This drawer carries a cart's two batteries and closes the opening they come out of. Origin: plug seat, underside, middle; x toward the handle, z up.

- Batteries: 394 × 165 mm together, 26.4 kg, from x = 34 to 428. Strap studs M6 at x = 16 and 446.
- Ball slides on both sides, 172 apart; M4 screws at x = 23 and 436, z = 24.
- Only 3 mm of air beneath.
- Plug at x = 0: M4 at y = ±27, z = 72. Fuse beside it: M4 at y = −60, z = 34 and 84.
- Doorway in a cover wall at x = 454: 200 wide, top at z = 183, leaning 1.5° inward. It must be covered, with a 5 mm air gap.
- Bow handle: M5 at y = ±48, z = 69. Locking knob M8 at (443, 36).
- Damp; 60 a year.

Everything asked for can be folded from one blank, so the drawer is 2 mm 304, laser cut and bent, with no welds.

The side walls do the carrying. Between slide screws 413 mm apart, a flat floor would sag about 11 mm under the batteries and scrape on the cart. Walls 45 mm high bring the stress down to about 6 MPa. They stand 168 mm apart inside, which leaves 1.5 mm beside each battery, and they give the slides their flat faces.

The handle end is folded up to 190 mm and is 214 mm wide, so it laps the doorway by 7 mm at top and sides. It leans 1.5° with the cover and stands 5 mm off, which is the air inlet. Its full width reaches down to z = 0, with a slit 2 mm wide and 8 mm high beside each end of its fold. The doorway reaches down to the cart's deck, 3 mm under the drawer: a handle end cut back to the floor's 164 mm up to z = 8 would leave it open at each lower corner, 18 mm wide and 11 mm high. With the slits, only they and the 3 mm under the whole drawer stay open.

The inner end is folded up 97 mm for plug and fuse. The floor runs about 30 mm past the batteries at both ends, where the strap's feet go.

The model, in CadQuery:

```python
"""Battery tray. A drawer of 31 kg on two slides. Its front shuts the doorway in the cover, and its inner flap carries fuse and plug.
Here x is counted from the cart's front axle, so the plug seat lies at x = 303; the underside is z = 0."""

import math
import cadquery as cq

CLEAR = {4: 4.5, 5: 5.5, 6: 6.6, 8: 9, 10: 11}
SEAL_T = 4
COVER_REAR = 757
COVER_DRAFT = 1.5
EAR = 7
BATTERY_L = 197
BATTERY_X = 534
TRAY_T, TRAY_HALF, TRAY_LIFT, TRAY_WALL, TRAY_INNER, TRAY_FLAP = 2, 86, 3, 45, 304, 97
HOLD_FOOT = 20
HOLD_PAD = 4
HOLD_HALF = BATTERY_L + HOLD_PAD + TRAY_T / 2
SLIDE_RISE = 27
TRAY_SCREW_X = (326, 739)
DOCK = (40, 24, 20)
DOCK_H = 75
MAIN_FUSE = (36, 22, 18)
MAIN_FUSE_AT = (-60, 62)
DOOR_W = 200
DOOR_H = 182
DOOR_LAP = 7
DOOR_GAP = 5  # the drawer's front stands off the cover, which may grow; the gap is the low air inlet
BOW_SPAN = 96
BOW_H = 68
LOCK_AT = (746, 36)


def tan(angle):
    return math.tan(math.radians(angle))


def bent_strip(mid_line, thickness, radius):
    """The section of a sheet that is bent along mid_line, with that inside radius."""
    mid = [cq.Vector(*p) for p in mid_line]
    runs = [(b - a).normalized() for a, b in zip(mid, mid[1:])]
    lefts = [cq.Vector(-r.y, r.x) for r in runs]
    mitres = [lefts[0], *((p + q) * (1 / (1 + p.dot(q))) for p, q in zip(lefts, lefts[1:])), lefts[-1]]
    left, right = ([(p + m * (side * thickness / 2)).toTuple() for p, m in zip(mid, mitres)] for side in (1, -1))
    section = cq.Sketch().polygon([*right, *left[::-1], right[0]])
    for k in range(1, len(mid) - 1):
        inside, outside = (left, right) if runs[k - 1].cross(runs[k]).z > 0 else (right, left)
        section = section.reset().vertices(cq.selectors.NearestToPointSelector(inside[k])).fillet(radius)
        section = section.reset().vertices(cq.selectors.NearestToPointSelector(outside[k])).fillet(radius + thickness)
    return section.reset()


def ear_holes(size):
    return [(side * (size[0] / 2 + EAR), 0) for side in (-1, 1)]


HOLD_STUDS = [(BATTERY_X + side * (HOLD_HALF + HOLD_FOOT - 7), 0) for side in (-1, 1)]
TRAY_FRONT = COVER_REAR + DOOR_GAP + TRAY_T / 2
# The middle of the leaning front: x runs along the cart's y, y runs up the front
FRONT = cq.Plane(origin=(TRAY_FRONT, 0, TRAY_T / 2), xDir=(0, 1, 0), normal=(1, 0, tan(COVER_DRAFT)))
BOW_HOLES = [(side * BOW_SPAN / 2, BOW_H) for side in (-1, 1)]
TRAY_SCREWS = [(x, SLIDE_RISE - TRAY_LIFT) for x in TRAY_SCREW_X]
PLUG = (0, DOCK_H - TRAY_LIFT)
FUSE = (MAIN_FUSE_AT[0], MAIN_FUSE_AT[1] - TRAY_LIFT)
FLAP_HOLES = [(PLUG[0] + u, PLUG[1] + v) for u, v in ear_holes(DOCK)]
FLAP_HOLES += [(FUSE[0] + v, FUSE[1] + u) for u, v in ear_holes(MAIN_FUSE)]  # the fuse stands upright

t, side, floor = TRAY_T, TRAY_HALF - TRAY_T / 2, TRAY_HALF - 2 * TRAY_T
high = SEAL_T + DOOR_H + DOOR_LAP - TRAY_LIFT

line = [(TRAY_INNER, TRAY_FLAP), (TRAY_INNER, t / 2), (TRAY_FRONT, t / 2), (TRAY_FRONT - (high - t / 2) * tan(COVER_DRAFT), high)]
tray = (
    cq.Workplane("XZ")
    .placeSketch(bent_strip(line, t, t))
    .extrude(DOOR_W / 2 + DOOR_LAP, both=True)
    .edges()
    .filter(lambda edge: abs(edge.Length() - t) < 0.01 and edge.Center().z > high - t)
    .fillet(DOOR_LAP)
)
beside = cq.Workplane("XY").pushPoints([(0, k * (floor + DOOR_W / 2)) for k in (-1, 1)])
tray = tray.cut(beside.box(4 * TRAY_FRONT, DOOR_W, 8 * t)).cut(beside.box(2 * BATTERY_X, DOOR_W, 2 * high))

# The front's lower corners reach straight down to the underside, each beside a slit that frees it from the fold
inner, outer = floor + t, DOOR_W / 2 + DOOR_LAP
corners = (
    cq.Workplane(FRONT)
    .pushPoints([(k * (inner + outer) / 2, 3.5 * t) for k in (-1, 1)])
    .rect(outer - inner, 8 * t)
    .extrude(t / 2, both=True)
)
tray = tray.union(corners)

walls = [(-side, TRAY_WALL), (-side, t / 2), (side, t / 2), (side, TRAY_WALL)]
tray = tray.union(
    cq.Workplane("YZ", origin=(TRAY_INNER + 4 * t, 0, 0))
    .placeSketch(bent_strip(walls, t, t))
    .extrude(TRAY_FRONT - TRAY_INNER - 8 * t)
)

for plane, places, d, reach in (
    (cq.Plane.XY(), HOLD_STUDS, 6, 2 * t),
    (cq.Plane.XY(), [LOCK_AT], CLEAR[8], 2 * t),
    (FRONT, BOW_HOLES, CLEAR[5], 2 * t),
    (cq.Plane.XZ(), TRAY_SCREWS, CLEAR[4], TRAY_HALF + t),
    (cq.Plane.YZ(origin=(TRAY_INNER, 0, 0)), FLAP_HOLES, CLEAR[4], 2 * t),
):
    tray = tray.cut(cq.Workplane(plane).pushPoints(places).circle(d / 2).extrude(reach, both=True))

result = tray
```
